- Job: frames the battery's mouth and the push button on a small robot's face, and holds the battery's latches.
- Measured up from the lower edge of the shell's window, sideways from its middle, and back from the shell's front face.
- Window: 108 × 98.5, corner radius 5, wall 2.5 thick. M3 threaded seats at ±60, 9 and 90 up, 6.5 back. No screw may show.
- Battery: 93 × 51.5, corner radius 4, from 6.5 to 58 up. It is pushed in by hand, often askew.
- Two latch hooks, 10 high, centred 33.25 up, reach 49.5 from the middle. Their front faces lie 6.2 back and pull forwards on this part.
- Button: centre 78 up, in a light ring 24.5 across with a 27.5 flange behind. Its board lies 13.5 back and is held by M2 screws at ±19.
- 40 a year, indoors.

This is a plate with two openings and seats at three depths, printed in resin and painted black.

It is 107.4 × 97.9 mm, which leaves 0.3 mm all round in the window. Its back lies 6 mm behind the shell's face, so the hooks catch there with 0.2 mm to spare. The mouth is 94 mm wide, and each hook overlaps its edge by 2.5 mm. The mouth has 0.5 mm of play all round and a 1.5 mm chamfer that guides a battery held askew.

Four tabs, 2.5 mm thick, reach behind the shell's wall to its seats, and their screws go in from inside. Two 7 mm bosses carry the button's board. Each holds a brass M2 insert with 2 mm of wall round it.

The ring passes a 24.8 mm hole, and its flange stays behind the panel. The field round the button is sunk by 1.5 mm.

CAD program (build123d, mm):

```python
"""Front panel. The lower edge of the shell's window is at z = 353, its middle at x = 0, and the shell's front face at y = -100; +y points back."""

import math
from collections import namedtuple
from build123d import *

Y = Vector(0, 1, 0)
SIDES = (1, -1)
CUT = Mode.SUBTRACT
PITCH = {2: 0.4, 2.5: 0.45, 3: 0.5, 4: 0.7}
CLEARANCE = {2: 2.4, 2.5: 2.9, 3: 3.4, 4: 4.5}
COUNTERBORE = {2: 4.4, 2.5: 5.2, 3: 6.2, 4: 8}
SUNK_HEAD = 2.24  # ISO 10642 head, in diameters
GAP = 0.3  # between printed pieces
WINDOW_W, WINDOW_Z, WINDOW_R = 108, (353, 451.5), 5
FASCIA_SCREWS = [(x, z) for x in (-60, 60) for z in (362, 443)]
FASCIA_Y, FASCIA_T, FASCIA_SEAT = -99.5, 5.5, -93.5
BROW_FIELD = (96, 417, 446)  # width and two heights of the sunk field round the button
BUTTON_Z = 431
LIGHT_RING_D = 24.5
BUTTON_BOARD_Y = -86.5
BUTTON_SCREW_X = 19
BATTERY_W = 93
BATTERY_Z = (359.5, 411)
BATTERY_R = 4
MOUTH_LEAD = 1.5
BAY_PLAY = 0.5


def facing(y):
    """The plane at y: its sketch is in x and z, and extrudes toward -y."""
    return Plane.XZ.offset(-y)


def outline(*corners):
    """A polygon; a corner's third number is its radius."""
    points = [c[:2] for c in corners]
    if sum(a[0] * b[1] - a[1] * b[0] for a, b in zip(points, points[1:] + points[:1])) < 0:
        points.reverse()
    with BuildSketch() as sketch:
        Polygon(*points, align=None)
        for corner in corners:
            if len(corner) > 2 and corner[2]:
                fillet(sketch.vertices().sort_by_distance((*corner[:2], 0))[0], corner[2])
    return sketch.sketch


def panel(us, vs, radius=0):
    """A rectangle between two pairs of coordinates."""
    return outline(*[(u, v, radius) for u, v in ((us[0], vs[0]), (us[1], vs[0]), (us[1], vs[1]), (us[0], vs[1]))])


def span(size, middle=0):
    return (middle - size / 2, middle + size / 2)


def block(xs, ys, zs, mode=Mode.ADD):
    with Locations((min(xs), min(ys), min(zs))):
        Box(abs(xs[1] - xs[0]), abs(ys[1] - ys[0]), abs(zs[1] - zs[0]), align=Align.MIN, mode=mode)


def barrel(start, way, d, length, mode=Mode.ADD):
    with Locations(Plane(origin=start, z_dir=way)):
        Cylinder(d / 2, length, align=(Align.CENTER, Align.CENTER, Align.MIN), mode=mode)


Drilled = namedtuple("Drilled", "kind size at way depth blind sink", defaults=(False, 0))


def hole_sizes(hole):
    """The drill's diameter, and how deep its full diameter goes."""
    if hole.kind == "tap":
        return round(hole.size - PITCH[hole.size], 2), hole.depth + hole.blind * 2 * PITCH[hole.size]
    if hole.kind == "ream":
        return round(hole.size - 0.2, 1), hole.depth + hole.blind * 0.6
    return {"plain": hole.size, "insert": hole.size + 1.05}.get(hole.kind) or CLEARANCE[hole.size], hole.depth


def drill(holes):
    tools = []
    for hole in holes:
        d, depth = hole_sizes(hole)
        r, tip = d / 2, d / 2 * math.tan(math.radians(20)) * hole.blind
        wall = [(r, 0), (r, depth)]
        if hole.kind in ("tap", "ream"):
            wall = [(hole.size / 2, -0.5), (hole.size / 2, hole.depth)] + [(r, hole.depth), (r, depth)] * hole.blind
        elif hole.kind == "sunk":
            head = SUNK_HEAD * hole.size / 2
            wall = [(head + 0.5, -0.5), (r, head - r), (r, depth)]
        elif hole.sink:
            wall = [(COUNTERBORE[hole.size] / 2, -hole.sink), (COUNTERBORE[hole.size] / 2, 0)] + wall
        section = Face(Wire.make_polygon([(u, 0, v) for u, v in ((0, wall[0][1]), *wall, (0, wall[-1][1] + tip))]))
        tools.append(Plane(origin=hole.at, z_dir=hole.way) * Solid.revolve(section, 360, Axis.Z))
    add(tools, mode=CUT)


FASCIA_INSERTS = [Drilled("insert", 3, Vector(x, FASCIA_SEAT, z), -Y, 5) for x, z in FASCIA_SCREWS]
FASCIA_BACK = FASCIA_Y + FASCIA_T
FASCIA_HOLES = [Drilled("clear", 3, h.at + Y * 2.5, -Y, 2.5) for h in FASCIA_INSERTS]
BUTTON_INSERTS = [Drilled("insert", 2, Vector(s * BUTTON_SCREW_X, BUTTON_BOARD_Y, BUTTON_Z), -Y, 6) for s in SIDES]
FIELD_Y = FASCIA_Y + 1.5


def battery_section(grow):
    return panel(span(BATTERY_W + 2 * grow), (BATTERY_Z[0] - grow, BATTERY_Z[1] + grow), BATTERY_R + grow)


with BuildPart() as part:
    extrude(facing(FASCIA_BACK) * panel(span(WINDOW_W - 2 * GAP), (WINDOW_Z[0] + GAP, WINDOW_Z[1] - GAP), WINDOW_R - GAP), FASCIA_T)
    chamfer(part.edges().group_by(Axis.Y)[0], 1)
    for hole in FASCIA_HOLES:
        side = math.copysign(1, hole.at.X)
        block((side * (WINDOW_W / 2 - 3.5), side * (WINDOW_W / 2 - GAP)), (FASCIA_BACK, FASCIA_SEAT), span(9, hole.at.Z))
        block((side * (WINDOW_W / 2 - 3.5), hole.at.X + side * 4.5), (FASCIA_SEAT, hole.at.Y), span(9, hole.at.Z))
    for hole in BUTTON_INSERTS:
        barrel(hole.at, -Y, 7, BUTTON_BOARD_Y - FASCIA_BACK)
    extrude(facing(FASCIA_Y) * panel(span(BROW_FIELD[0]), BROW_FIELD[1:], 2), FASCIA_Y - FIELD_Y, mode=CUT)
    extrude(facing(FASCIA_BACK) * battery_section(BAY_PLAY), FASCIA_T, mode=CUT)
    extrude(facing(FASCIA_Y) * battery_section(BAY_PLAY + MOUTH_LEAD), -MOUTH_LEAD, taper=45, mode=CUT)
    barrel((0, FASCIA_BACK, BUTTON_Z), -Y, LIGHT_RING_D + GAP, FASCIA_T, CUT)
    drill(FASCIA_HOLES + BUTTON_INSERTS)

result = part.part
```
